A treatment table's leg section tilts about a level 20 mm pin, and this part is one of the two side arms that join the pin to a 45 × 45 mm cross tube. Measured from the pin's axis, the tube's middle lies 77.5 mm toward the foot and 9 mm down, its end butts against the arm's inner face, and a fixed roof 44 mm above the axis must stay a finger gap of 25 mm away while the section is level. The arm nearer the drive takes up to 9.4 kN, vertical, at the pin; 240 arms are needed a year, indoors.

The arm is a flat link between a pin and a welded tube end, so I laser-cut it from 8 mm S355 and ream the 20 mm bore.

The eye has an 18 mm radius. That leaves 8 mm of steel round the pin and 26 mm under the roof. The bore pressure is 9400 / (20 × 8) = 59 N/mm².

Bending is greatest where the arm meets the tube's rear face, 55 mm from the pin: 9400 × 55 = 517 N m. The arm therefore deepens from the eye to about 49 mm there, and the stress is 517,000 / (8 × 49² / 6) = 161 N/mm², less than half of yield.

The plate covers the whole end of the tube. It stands 5 mm past the tube's front and 2.5 mm below it, as a land for the weld. At the front its top is level with the tube's, so nothing sticks up there.

CAD program (CadQuery, mm):

```python
"""Yoke plate. An arm from the flexion axis to the tube's end, flush with the tube's top."""

import math
import cadquery as cq

FLEX_X = 40
FLEX_Z = 635
PLATE = 8
PIN_D = 20
YOKE_TUBE, POST_TUBE, WELD_LAND = (45, 45, 5), (30, 60, 3), 5
POST_X = 155
YOKE_X, YOKE_Z, YOKE_ARM_R = POST_X - (POST_TUBE[0] + YOKE_TUBE[0]) / 2, 626, 18  # the tube's middle, and the radius of the arm's eye


def stretched(plane, *circles):
    """An outline stretched anticlockwise round circles (x, y, radius); a negative radius is a hollow."""
    spans = []
    for (x0, y0, r0), (x1, y1, r1) in zip(circles, circles[1:] + circles[:1]):
        out = math.atan2(y1 - y0, x1 - x0) - math.acos((r0 - r1) / math.hypot(x1 - x0, y1 - y0))
        nx, ny = math.cos(out), math.sin(out)
        spans.append(((x0 + nx * r0, y0 + ny * r0), (x1 + nx * r1, y1 + ny * r1)))
    outline = cq.Workplane(plane).moveTo(*spans[0][0])
    for (_, b), (c, _) in zip(spans, spans[1:] + spans[:1]):
        outline = outline.lineTo(*b)
        if math.dist(b, c) > 1e-6:
            outline = outline.tangentArcPoint(c, relative=False)
    return outline.close()


half, r = YOKE_TUBE[0] / 2, YOKE_TUBE[2] + 1
front, z = YOKE_X + half + WELD_LAND - r - FLEX_X, YOKE_Z - FLEX_Z
plate = (
    stretched(
        "XZ",
        (0, 0, YOKE_ARM_R),
        (front - YOKE_TUBE[0] + WELD_LAND, z - half + r - WELD_LAND / 2, r),
        (front, z - half + r - WELD_LAND / 2, r),
        (front, z + half - r, r),
    )
    .moveTo(0, 0)
    .circle(PIN_D / 2)
    .extrude(PLATE / 2, both=True)
)

result = plate
```
